- Keeps an O-ring in the socket where a robot's removable water tank plugs in.
- Datum: the floor of the socket's seal recess; distances run toward its mouth.
- Socket: acetal. Recess 11.1 mm across, mouth at 4.3 mm; nothing may stand out beyond the mouth.
- O-ring: 7.5 × 2 mm. It needs 2.6 mm of free length.
- Tank spigot: 8 mm across. It floats by up to 0.5 mm to any side and must touch only the O-ring.
- Load: the O-ring drags on this part when the tank is pulled out, with 10 N at most.
- Clean water and detergent; the user never opens it.
- One in each robot, 50,000 a year.

What remains for the keeper is a ring 1.7 mm long, too short for a thread or a snap. It is therefore welded in by ultrasound, and made of acetal because the socket is.

The bore is 9 mm, which leaves the 8 mm spigot its 0.5 mm to each side. The outside has four steps. A pilot, 11.04 mm across and 0.4 long, centres the ring in the recess. A ramp of 0.45 mm follows. The band behind it is 11.54 mm across, about 0.2 mm a side too large for the recess. This surplus melts as the horn sinks the ring flush with the mouth, and makes a shear joint. The last step, at the ring's outer edge, is a flash trap, 0.4 mm deep and 10.2 mm across.

The band is 0.45 mm long, so the joint has about π × 11.1 × 0.45 = 16 mm². A drag of 10 N loads it with 0.6 MPa.

A band that ran on to the mouth would leave the melt no room: the surplus would be about 8 mm³, and the gap round the pilot takes only 0.4 mm³, so flash would come out at the mouth, where nothing may stand out. The trap holds 6 mm³, and the shorter band and the ramp give up 5 mm³.

The ring comes from a two-plate mould that parts at the floor of the trap. Its gate is there too, on the band's edge, away from the O-ring, and what it leaves melts in the weld.

The part in CadQuery (millimetres):

```python
"""Seal keeper. Its pilot centres it in the gland; the band behind the ramp melts into the bore as the horn sinks it flush.

Drawn along z, which runs toward the socket's mouth; the floor of the seal recess (the gland) lies at z = 90.
"""

import cadquery as cq

SEAM_Y = 95
GLAND_Y, GLAND_W, GLAND_D, SOCKET_MOUTH = 90, 2.6, 11.1, SEAM_Y - 0.7  # for an O-ring 7.5 x 2, squeezed 21%
SOCKET_BORE = 9  # the spigot floats in it on the O-ring alone
KEEPER_PILOT, KEEPER_RAMP, KEEPER_SHEAR = 0.4, 0.45, 0.22  # the seal keeper's shear weld: two lengths, and what melts away a side
KEEPER_TRAP, KEEPER_TRAP_D = 0.4, 10.2  # the step at its outer edge that takes the flash


nose, bore, pilot, band = GLAND_Y + GLAND_W, SOCKET_BORE / 2, GLAND_D / 2 - 0.03, GLAND_D / 2 + KEEPER_SHEAR
keeper = (
    cq.Workplane("YZ")
    .polyline([
        (bore, nose),
        (pilot, nose),
        (pilot, nose + KEEPER_PILOT),
        (band, nose + KEEPER_PILOT + KEEPER_RAMP),
        (band, SOCKET_MOUTH - KEEPER_TRAP),
        (KEEPER_TRAP_D / 2, SOCKET_MOUTH - KEEPER_TRAP),
        (KEEPER_TRAP_D / 2, SOCKET_MOUTH),
        (bore, SOCKET_MOUTH),
    ])
    .close()
    .revolve(360, (0, 0, 0), (0, 1, 0))
)

result = keeper
```
